A thin plastic hatch on top of a survey drone needs a stiff rim that keeps its shape and holds it down by magnets, 60 a year. With x aft from the nose, y from the centre line and z up from the ground, the rim stands on a deck at z 308 that holds 10 × 4 mm magnets at (205, ±80) and (556, ±98), and it fits inside the hatch, whose half width grows from about 85 mm at x 164 to 108 mm at x 573. It must clear two stops that rise from the deck at x 176 to 182, and an equipment tray on the deck that fills x 444 to 574 out to y ±87; in flight, suction lifts the hatch with about 22 N.

The rim is laser-cut from 4 mm birch plywood and glued into the hatch. At 4 mm it is as thick as the magnets, so they sit flush and meet those in the deck face to face. Four pairs share the 22 N, so each holds about 6 N; the real pull is to be tested.

The outline follows the inside of the hatch, less a glue line, and the side strips are about 18 mm wide. Round each magnet a 17 mm disc bulges past the strip's inner edge, which leaves at least 3.4 mm of wood round the 10.1 mm hole.

The front bar ends at x 175, just ahead of the stops. The tray lies on the same level and reaches x 574, so a rear bar would hit it. The frame is therefore a U, open at the back. The thin hatch adds little stiffness there, so that end stays springy in the hand; on the deck the rear magnets, 17 mm from it, draw the sides to width. Off the deck the rim misses the need to keep its shape. A bow of 4 mm plywood, 12 mm deep, must be added: glued under the hatch's skin and onto both side strips at x 567 to 571, it ties the sides together over the tray.

The model, in CadQuery:

```python
"""Hatch frame. x and y are the drone's; z = 0 is the deck's top, at z 308. The pod is the drone's body, and the hatch a piece of its skin."""

import math
import cadquery as cq

BOND = 0.15  # glue line round skins and frames
POD_WALL = 1.5
POD = [(x, -half, half, low, high, above, below, mid) for x, half, low, high, above, below, mid in [
    (3, 11, 244, 266, 2, 2, 255), (15, 26, 231, 283, 2, 2.1, 255), (40, 45, 215, 309, 2, 2.2, 258),
    (80, 64, 202, 340, 2.1, 2.4, 264), (140, 83, 195, 375, 2.2, 2.6, 274), (220, 98, 193, 406, 2.3, 2.8, 286),
    (320, 108, 195, 426, 2.4, 2.9, 294), (450, 110, 199, 436, 2.6, 3, 297), (580, 110, 202, 442, 2.9, 3, 299),
    (750, 110, 206, 450, 3.2, 3, 312), (930, 109, 210, 454, 3.2, 3, 316), (1030, 105, 213, 455, 3, 3, 320),
    (1110, 99, 216, 455, 2.8, 2.8, 322), (1200, 81, 228, 451, 2.6, 2.6, 326), (1270, 58, 257, 443, 2.7, 2.5, 336),
    (1314, 42, 294, 438, 3, 2.5, 350)]]
HATCH_END = 575
PLY = 6
THIN_PLY = 4
NOSE_FRAME_X = 176
DECK_PLATE_Z = 302
MAGNETS = [(x, side * y) for x, y in ((205, 80), (556, 98)) for side in (-1, 1)]


def even(rows, count, wall=0):
    """Rows at even steps on curves through the given ones that never overshoot them; with wall, those of the room inside."""
    steps = [math.hypot(b[0] - a[0], max(abs(v - u) for u, v in zip(a[1:5], b[1:5]))) for a, b in zip(rows, rows[1:])]
    rates = [[(v - u) / h for u, v in zip(a, b)] for a, b, h in zip(rows, rows[1:], steps)]
    slopes = [rates[0], *([2 * p * q / (p + q) if p * q > 0 else 0 for p, q in zip(a, b)] for a, b in zip(rates, rates[1:])), rates[-1]]
    out = []
    for i in range(count):
        s, k = i * sum(steps) / (count - 1), 0
        while k < len(steps) - 1 and s > steps[k]:
            s, k = s - steps[k], k + 1
        t, h = s / steps[k], steps[k]
        ends = list(zip(rows[k], rows[k + 1], slopes[k], slopes[k + 1]))
        row = [(1 + 2 * t) * (1 - t) ** 2 * a + t * (1 - t) ** 2 * h * p + t * t * (3 - 2 * t) * b + t * t * (t - 1) * h * q for a, b, p, q in ends]
        rate = [6 * t * (1 - t) * (b - a) / h + (1 - t) * (1 - 3 * t) * p + t * (3 * t - 2) * q for a, b, p, q in ends]
        for j in range(1, 5):
            row[j] += wall * math.hypot(1, rate[j] / rate[0]) * (1 if j % 2 else -1)
        out.append(row)
    return out


pod_rows = even(POD, 700, POD_WALL + BOND)


def pod_row(x):
    k = next(i for i, row in enumerate(pod_rows) if row[0] > x)
    a, b = pod_rows[k - 1], pod_rows[k]
    return between(a, b, (x - a[0]) / (b[0] - a[0]))


def pod_half_width(x, z):
    _, _, half, low, high, above, below, mid = pod_row(x)
    share, power = ((z - mid) / (high - mid), above) if z > mid else ((mid - z) / (mid - low), below)
    return half * max(1 - share ** power, 0) ** (1 / power)


def between(a, b, share):
    return tuple(u + (v - u) * share for u, v in zip(a, b))


def plan_plate(x0, x1, z, inset=0):
    """A plate that fills the inside of the pod at height z, less the glue line."""
    xs = [x0 + (x1 - x0) * k / 16 for k in range(17)]
    side = [(x, pod_half_width(x, z) - inset) for x in xs]
    return (
        cq.Workplane("XY")
        .moveTo(x0, 0)
        .lineTo(*side[0])
        .spline(side[1:], includeCurrent=True)
        .lineTo(x1, 0)
        .close()
        .extrude(THIN_PLY)
        .mirror("XZ", union=True)
    )


z = DECK_PLATE_Z + PLY + THIN_PLY
outline = plan_plate(NOSE_FRAME_X - 12, HATCH_END - 2, z)
opening = plan_plate(NOSE_FRAME_X - 1, HATCH_END + 5, z, 18)
pads = cq.Workplane("XY").pushPoints(MAGNETS).circle(8.5).extrude(THIN_PLY)
holes = cq.Workplane("XY").pushPoints(MAGNETS).circle(10.1 / 2).extrude(THIN_PLY)

result = outline.cut(opening).union(pads).cut(holes)
```
